Two of these under a cleaning robot's nose take the charging current from its dock, so we need 600,000 a year. Datum: centre of the contact area, on the robot's underside; y ahead, z up, in mm.

- The dock touches it from below with a sprung leaf 8 wide. The robot may park 3 to either side.
- Current 1 A at 19 V.
- Seat: a flat plastic face at z 0, 16 wide, from y -16.6 to 7.4.
- A boss for a 2.2 screw at y -12.5.
- A slot through the floor, 7 x 2.4, centred at y 8.6. The floor's upper face is at z 4.2 there, and a wire is soldered on above it.
- Free space below the seat: 3, and 17 wide.
- Wet floors, dust, and rubbing at every docking.

Contact face, screw ear and wire terminal can all be one piece of strip. It is blanked from 0.4 mm brass, which solders and bends well, and nickel plated against damp and rubbing.

The face is 16 mm wide. An 8 mm leaf stays fully on it up to 4 mm off centre, against the 3 mm asked for.

Behind it a 7 mm wide ear reaches to y -16 with a 2.4 mm hole for the screw. The screw's head is thus well away from where the leaf rubs.

In front a tag 5 mm wide bends up through the slot. It stands about 8.8 mm from the pad's underside, so some 4 mm shows above the floor for the solder joint. The tag also keeps the pad from turning far about its single screw. Its section of 5 x 0.4 = 2 mm² is ample for 1 A.

One bend is all the press tool has to make.

CAD program (build123d, mm):

```python
"""Charging pad."""

import functools
import math
from build123d import *

SMALL_CLEAR = 2.4
CHARGE_SIZE = 16
CHARGE_EAR = 12.5
CHARGE_T = 0.4


def polar(r, angle, centre=(0, 0)):
    return centre[0] + r * math.cos(math.radians(angle)), centre[1] + r * math.sin(math.radians(angle))


def box(x0, x1, y0, y1, r=0):
    with BuildSketch() as outline:
        with Locations(((x0 + x1) / 2, (y0 + y1) / 2)):
            RectangleRounded(abs(x1 - x0), abs(y1 - y0), r) if r else Rectangle(abs(x1 - x0), abs(y1 - y0))
    return outline.sketch


def discs(d, *places):
    with BuildSketch() as outline:
        with Locations(*[p[:2] for p in places or [(0, 0)]]):
            Circle(d / 2)
    return outline.sketch


def straight(outline, z0, z1, mode=Mode.ADD, on=Plane.XY):
    return extrude(on.offset(z0) * outline, z1 - z0, dir=on.z_dir, mode=mode)


ALONG_X = Plane.YZ  # outlines in (y, z), extruded along x


def strip_section(start, heading, runs, thick, radius):
    """A bent strip from the side: runs of (length, bend to the left); the strip lies to the left of start."""
    left, right, edges = polar(thick, heading + 90, start), start, []
    edges.append(Edge.make_line(left, right))
    for length, bend in runs:
        ends = [polar(length, heading, p) for p in (left, right)]
        edges += [Edge.make_line(p, q) for p, q in zip((left, right), ends)]
        left, right = ends
        if bend:
            inward = heading + math.copysign(90, bend)
            centre = polar(radius, inward, left if bend > 0 else right)
            arcs = [[polar(math.dist(p, centre), inward + 180 + f * bend, centre) for f in (0, 0.5, 1)] for p in (left, right)]
            edges += [Edge.make_three_point_arc(*arc) for arc in arcs]
            left, right, heading = arcs[0][-1], arcs[1][-1], heading + bend
    with BuildSketch() as section:
        make_face(edges + [Edge.make_line(left, right)])
    return section.sketch


CHARGE_TAG = (5, 8)  # width, height


def charging_face():
    half = CHARGE_SIZE / 2
    return box(-half, half, -half, half - 0.8, 1) + box(-3.5, 3.5, -CHARGE_EAR - 3.5, 0, 1) - discs(SMALL_CLEAR, (0, -CHARGE_EAR))


@functools.cache
def make_charging_pad():
    """A square face with a screw ear behind and a solder tag in front. z = 0 is its underside; the seat, the brief's z 0, lies at z = 0.4 here."""
    half = CHARGE_SIZE / 2
    with BuildPart() as plate:
        straight(charging_face(), 0, CHARGE_T)
        straight(strip_section((half - 1, 0), 0, [(1, 90), (CHARGE_TAG[1], 0)], CHARGE_T, CHARGE_T), -CHARGE_TAG[0] / 2, CHARGE_TAG[0] / 2, on=ALONG_X)
    return plate.part


result = make_charging_pad()
```
